- This wall closes the left of a machine's cabinet. Water tanks stand on its inner side, an electrical box on its outer.
- Datum: middle of its lower edge; x to the rear, y up.
- It covers a frame 817 deep and fits under a folded cover whose underside is at y = 438.5, with an inner bend radius of 1.5 at front and rear.
- Frame tubes lie behind it up to y = 41.5 and from y = 398.5.
- A backplate with the electrical units, about 9 kg, hangs on four standoffs with M6 studs 6 long, at x = -315 and 295, y = 55 and 385.
- All leads pass in a grommet for a 50 mm hole, at x = 338, y = 210.
- Van transport; allow three times the weight.
- 200 a year.

The wall keeps water from electrics, so it is one flat sheet without joints: DC01, 1.5 thick, laser-cut and welded to the frame. Its outline is 817 x 438.5, with the top corners rounded by 1.5 to lie in the cover's bends.

The standoffs need a thread. In 1.5 mm an M6 finds only one and a half turns, too little for 9 kg that shakes in a van. The four holes are therefore 8.7, for self-clinching M6 nuts. Their 11 mm bodies sit on the cabinet side and stay 8 mm clear of the frame tubes, so the face toward the backplate is flat.

Transport puts 3 × 9 × 9.81 = 265 N on the four points, about 66 N each, close to the tubes that stiffen the sheet. The lead hole is a plain 50. The cut outline is broken by 0.3.

The part in CadQuery (millimetres):

```python
"""Cabinet left side."""

import cadquery as cq

SKIN = 1.5  # sheet of the wall and of the cover over it
EDGE_BREAK = 0.3  # on cut edges that a hand meets
CLINCH = {3: (4.2, 6.3, 1.5), 4: (5.4, 7.9, 2), 6: (8.7, 11, 4)}  # self-clinching nuts: hole, body, height
FOOT_H = 90
CAB_D = 820
CAB_H = 440
FRAME_D = CAB_D - 2 * SKIN
WALL_PORT = (748, 300, 50)  # the leads' hole: from the cabinet's front, up from the floor, diameter
BACK_Y = 400
BACK_POSTS = [(x, y) for x in (-305, 305) for y in (-165, 165)]
BACK_NUTS = [(BACK_Y - CAB_D / 2 - x, CAB_H / 2 + y) for x, y in BACK_POSTS]


def make_cabinet_left_side(edge=EDGE_BREAK):
    """The origin is the middle of the lower edge, x toward the rear."""
    side = (
        cq.Workplane("XY")
        .box(FRAME_D, CAB_H - SKIN, SKIN, centered=(True, False, False))
        .edges("|Z and >Y")
        .fillet(SKIN)
    )
    if edge:
        side = side.faces("|Z").edges().chamfer(edge)
    # round holes lie under a screw, nut, gland or grommet
    return (
        side.faces(">Z")
        .workplane(origin=(0, 0, 0))
        .pushPoints([(WALL_PORT[0] - CAB_D / 2, WALL_PORT[1] - FOOT_H)])
        .hole(WALL_PORT[2])
        .pushPoints(BACK_NUTS)
        .hole(CLINCH[6][0])
    )


result = make_cabinet_left_side()
```
